This rod carries a caulking gun's thrust of 1 kN, at times 1.5 kN, from gripping plates to a pusher disc, and slides 223 mm in two 8.2 mm guide bores. With the cradle's back as datum and the rod fully forward, its front shoulder stands 229 mm ahead, and its rear 19.5 mm lies in a moulded pull hook that starts 68 mm behind and is hauled with up to 100 N. The disc has a 5.2 mm hole and a 4 mm seat between two 1 mm washers, under an M5 lock nut at most 6.2 mm high. Hardened plates (54 HRC, 8.2 mm holes) must bite it without losing their edges, and the brake among them bends it with a couple of 15.5 N·m per kN; it is threaded through them from behind, works in rain and grit, and 100,000 are needed a year.

Bending by the brake sets the diameter. In 7.94 mm bar, a stock size, 15.5 N·m gives 316 MPa, and 474 MPa at 1.5 kN. A 6.35 mm bar would reach 925 MPa. The core of tempered 42CrMo4 yields at about 750 MPa, so the larger bar holds.

The skin is induction hardened to 42 HRC, below the plates' 54. The bite then marks the rod, where the marks spread along its length, and spares the few edges of the plates.

From shoulder to tail it is 317 mm. A 13.5 mm M5 stud in front takes the 6 mm stack and the nut, with at least 1.3 mm to spare. A short cone behind the shoulder leads the rod through the plates. Near the tail, a groove 2 mm wide and 6.4 mm across keys the hook: its 17 mm² shoulder sees 6 MPa at 100 N. The rod is sawn, turned and zinc plated.

The part in CadQuery (millimetres):

```python
"""Rod. z = 0 is its tail."""

import cadquery as cq

ROD_D = 7.938               # 5/16 in bar, the nearest stock to 8
ROD_FRONT, ROD_REAR = 226, -91
ROD_L = ROD_FRONT - ROD_REAR
STUD_D = 5
STUD_L = 13.5
TIP_CHAMFER = 0.6
LEAD_IN, LEAD_IN_L = 0.6, 1                 # cone behind the shoulder, which threads the plates
GROOVE_Z = 2.5
GROOVE_D = 6.4
GROOVE_W = 2

r, stud, tip = ROD_D / 2, STUD_D / 2, ROD_L + STUD_L
rod = (
    cq.Workplane("XZ")
    .polyline([(0, 0), (r, 0), (r, ROD_L - LEAD_IN_L), (r - LEAD_IN, ROD_L), (stud, ROD_L),
               (stud, tip - TIP_CHAMFER), (stud - TIP_CHAMFER, tip), (0, tip)])
    .close()
    .revolve(360, (0, 0), (0, 1))
)
groove = (
    cq.Workplane("XY", origin=(0, 0, GROOVE_Z))
    .circle(ROD_D)
    .circle(GROOVE_D / 2)
    .extrude(GROOVE_W)
)

result = rod.cut(groove)
```
